The hand screw that clamps a lamp's slider must not mark the upright, a lacquered and brass-plated tube of 12 mm. We need the small piece that goes between them. It is carried in the end of the M4 brass screw, which has a hole of 1.5 mm, 3 mm deep, in an end face 3 mm across. The screw presses with up to 375 N and turns while it does so. The tip travels with it through the slider's M4 thread when the screw is fitted or taken out, and must not fall off. One per lamp makes 20,000 a year.

The tip must be softer than lacquered plating, slide while it turns and still carry 375 N. I choose acetal, turned from 3 mm rod.

The head keeps the rod's 3 mm, which matches the screw's end face and passes the core of an M4 thread, about 3.2 mm. Its area is 7.1 mm², so once bedded to the round tube it takes 375/7.1 = 53 MPa there, below acetal's yield of about 65. On the ring of brass behind it, 5.3 mm², it takes up to 71 MPa, so it may creep and has to be tested. The head is only 1 mm thick, so it has little height to squash.

A stem of 1.58 mm presses into the 1.5 mm hole and holds by its 0.08 mm of interference, without glue. It is 2.5 mm long, so it stops 0.5 mm short of the hole's bottom and the head seats on brass. A 0.2 mm chamfer starts it in the hole.

The model, in CadQuery:

```python
"""Soft tip."""

import cadquery as cq

TIP_D, TIP_T, TIP_STEM_D, TIP_STEM_L, TIP_TIGHT = 3, 1, 1.5, 2.5, 0.08  # soft tip, pressed into the thumbscrew

r, end = (TIP_STEM_D + TIP_TIGHT) / 2, TIP_T + TIP_STEM_L

result = (
    cq.Workplane("XY")
    .circle(TIP_D / 2)
    .extrude(TIP_T)
    .faces(">Z")
    .workplane()
    .circle(r)
    .extrude(TIP_STEM_L)
    .faces(">Z")
    .edges()
    .chamfer(0.2)
)
```
